This lid closes the front half of a rack server and must come off without loose screws. Sizes are from the centre line, the rack face and the server's underside. It rests at 41.8 mm height on a front flange and a cross bar. The side walls' outer faces are 219.8 mm out as far back as 428 mm, then 215.3 mm. J-slots in them take 3 mm pins 60, 230 and 400 mm back, 36.5 mm up; the lid slides 7.5 mm forward to open, and rack ears block everything ahead of the rack face. A rear lid starts at 465 mm. Two release buttons, 11.8 x 30 mm, sit 206 mm out and 391.5 mm back, each on M3 studs 206 mm out at 347 mm and 203 mm out at 354 mm. A lock stands 22 mm right and 447 mm back, 47 mm wide over its tabs, and grips a 6 mm pin 20 mm ahead of it. 3,000 a year.

The lid has to slide, lift and stay thin, so it is one sheet of 1 mm galvanised steel, turret punched, with two skirts bent on the brake.

- The skirts are 443 mm apart outside, which leaves 0.7 mm to each wall for a squeezed earthing gasket. They carry the flush pins.
- They stop at 426 mm, ahead of the place where the walls step in. Behind that the lid is a flat tongue that narrows to 434 mm and ends 1 mm short of the rear lid.
- The front edge lies 8 mm behind the rack face, so 0.5 mm is left to the ears when the lid is fully forward.
- The button openings are 13 x 31 mm, which gives 0.5 mm or more all round.
- The 48 x 30 mm notch for the lock is open at the rear edge, so the lid slides forward while the lock stays put.

The model, in CadQuery:

```python
"""Front cover."""

import cadquery as cq

T = 1
R = 1
RELIEF = 2
H = 42.8
M3 = 3
BODY_W = 434
FRONT_W = 443
ROOF = H - T
STEP_END = 428
SEAM = 464
COVER_Y = 8
SKIRT_Z = 32
PIN_D = 3
PIN_Z = 36.5
FRONT_PINS = (60, 230, 400)
FRONT_PIPS = [(10, 392), (10, 410)]  # a pair of half-shears, with a tooling hole beside it
PIP_D = 3
PIP_H = 0.4
FRONT_HOLE = (17.5, 401)
SEAM_HOLES, SEAM_HOLE_D = [(-104, 454), (-45, 443), (-10, 447), (54, 447)], 2
BAR_Y = 432
RELEASE_X = 206
RELEASE_W = 12
BUTTON_Y = 391.5
BUTTON_L = 30
STUD_YS = (347, 354)
STAGGER = 3
RELEASE_STUDS = [(RELEASE_X, STUD_YS[0]), (RELEASE_X - STAGGER, STUD_YS[1])]
LOCK_X = 22
LOCK_Y = 447
LOCK_W = 48
LOCK_PIN = 20
LOCK_PIN_HOLE = 6.5


def at_z(z):
    return cq.Workplane("XY", origin=(0, 0, z))


def both_sides(places):
    return places + [(-x, y) for x, y in places]


def channel(width, top, radius):
    """Block along the skirts, with its two upper edges rounded."""
    return (
        cq.Workplane("XY", origin=(0, COVER_Y, SKIRT_Z))
        .box(width, skirt_end - COVER_Y, top - SKIRT_Z, centered=(True, False, False))
        .edges("|Y and >Z")
        .fillet(radius)
    )


skirt_end = STEP_END - RELIEF
edge = FRONT_W / 2 - T - R

# Roof and skirts, bent with an inside radius of one thickness
cover = channel(FRONT_W, H, T + R).cut(channel(FRONT_W - 2 * T, ROOF, R))

seam_flange = (
    at_z(ROOF)
    .polyline([
        (-edge, skirt_end),
        (edge, skirt_end),
        (BODY_W / 2, SEAM - 10),
        (BODY_W / 2, SEAM),
        (-BODY_W / 2, SEAM),
        (-BODY_W / 2, SEAM - 10),
    ])
    .close()
    .extrude(T)
)
cover = cover.union(seam_flange)

buttons = (
    at_z(ROOF)
    .pushPoints(both_sides([(RELEASE_X, BUTTON_Y)]))
    .box(RELEASE_W + 1, BUTTON_L + 1, T, centered=(True, True, False))
    .edges("|Z")
    .fillet(2.5)
)
pins = (
    cq.Workplane("YZ", origin=(-FRONT_W / 2, 0, 0))
    .pushPoints([(y, PIN_Z) for y in FRONT_PINS])
    .circle(PIN_D / 2)
    .extrude(FRONT_W)
)
lock = at_z(ROOF).box(LOCK_W, SEAM - BAR_Y - 2, T, centered=(True, False, False)).translate((LOCK_X, BAR_Y + 2, 0))
cover = cover.cut(buttons).cut(pins).cut(lock)

cover = (
    cover.copyWorkplane(at_z(H))
    .pushPoints(both_sides(RELEASE_STUDS))
    .hole(M3, T)
    .pushPoints([(LOCK_X, LOCK_Y - LOCK_PIN)])
    .hole(LOCK_PIN_HOLE, T)
    .pushPoints(SEAM_HOLES)
    .hole(SEAM_HOLE_D, T)
    .pushPoints([FRONT_HOLE])
    .hole(PIP_D, T)
)

pips = at_z(ROOF).pushPoints(FRONT_PIPS).circle(PIP_D / 2).extrude(-PIP_H)
cover = cover.union(pips).cut(pips.translate((0, 0, T)))

result = cover
```
